This is the long grip that a pruner's user pulls towards the other hand.

- Front end: pushed over a cast spigot, 29 × 18 mm flat oval and 160 mm long. Four crush ribs on it fill a 29.6 × 18.6 mm bore. The longer side lies in the plane of the pull.
- Fixing: one M5 screw into the spigot, 100 mm from the handle's front end, on the narrow side that faces the other handle.
- Rear end: takes a soft cap, 31 mm deep, that stretches to the handle's outline.
- Load: 300 N in the plane of the pull, centred 500 mm from the front end; 450 N as an overload.
- Held in wet or gloved hands, outdoors.
- 20,000 a year.

The spigot already sets a flat-oval bore, so an extruded tube in 6061-T6 fits it without further forming. It is sawn, drilled and anodised.

A 1.2 mm wall makes the outside 32 × 21 mm. The worst full section is at the spigot's tip: 300 N × 340 mm = 102 N m, and 102 N m/711 mm³ = 143 MPa. At 450 N it is 215 MPa, below the alloy's yield of about 275 MPa.

The length is 553 mm, which leaves half a hand's width behind the centre of the grip. Five ribs on each flat side stand 0.3 mm proud for grip, and cost nothing extra to form in the die.

The 5.5 mm screw hole lies 60 mm inside the spigot's tip, so the spigot shares the bending there. Its rim is still the first place to yield, at an estimated 380 N, and is to be tested.

The part in FreeCAD (millimetres):

```python
"""Moving handle."""

import FreeCAD as App
import Part
from FreeCAD import Vector

HANDLE_H = 32
HANDLE_W, HANDLE_WALL = 21, 1.2
RIB_COUNT, RIB_PITCH, RIB_R, RIB_H = 5, 3, 0.8, 0.3
MOVING_HANDLE_L = 553
HANDLE_SCREW_AT, SCREW_HOLE_D = 100, 5.5

length = MOVING_HANDLE_L


def make_slot(height, width):
    y = width / 2
    z = (height - width) / 2
    top = Part.Arc(Vector(0, y, z), Vector(0, 0, height / 2), Vector(0, -y, z))
    left = Part.LineSegment(Vector(0, -y, z), Vector(0, -y, -z))
    bottom = Part.Arc(Vector(0, -y, -z), Vector(0, 0, -height / 2), Vector(0, y, -z))
    right = Part.LineSegment(Vector(0, y, -z), Vector(0, y, z))
    wire = Part.Wire([edge.toShape() for edge in (top, left, bottom, right)])
    return Part.Face(wire).extrude(Vector(-length, 0, 0))


rib_y = HANDLE_W / 2 + RIB_H - RIB_R
ribs = [
    Part.makeCylinder(
        RIB_R,
        length,
        Vector(0, y, (i - (RIB_COUNT - 1) / 2) * RIB_PITCH),
        Vector(-1, 0, 0),
    )
    for y in (-rib_y, rib_y)
    for i in range(RIB_COUNT)
]
bore = make_slot(HANDLE_H - 2 * HANDLE_WALL, HANDLE_W - 2 * HANDLE_WALL)
screw_hole = Part.makeCylinder(
    SCREW_HOLE_D / 2, HANDLE_H, Vector(-HANDLE_SCREW_AT, 0, 0), Vector(0, 0, -1)
)

tube = (
    make_slot(HANDLE_H, HANDLE_W)
    .multiFuse(ribs)
    .cut(bore)
    .cut(screw_hole)
    .removeSplitter()
)

result = tube
Part.show(result)
```
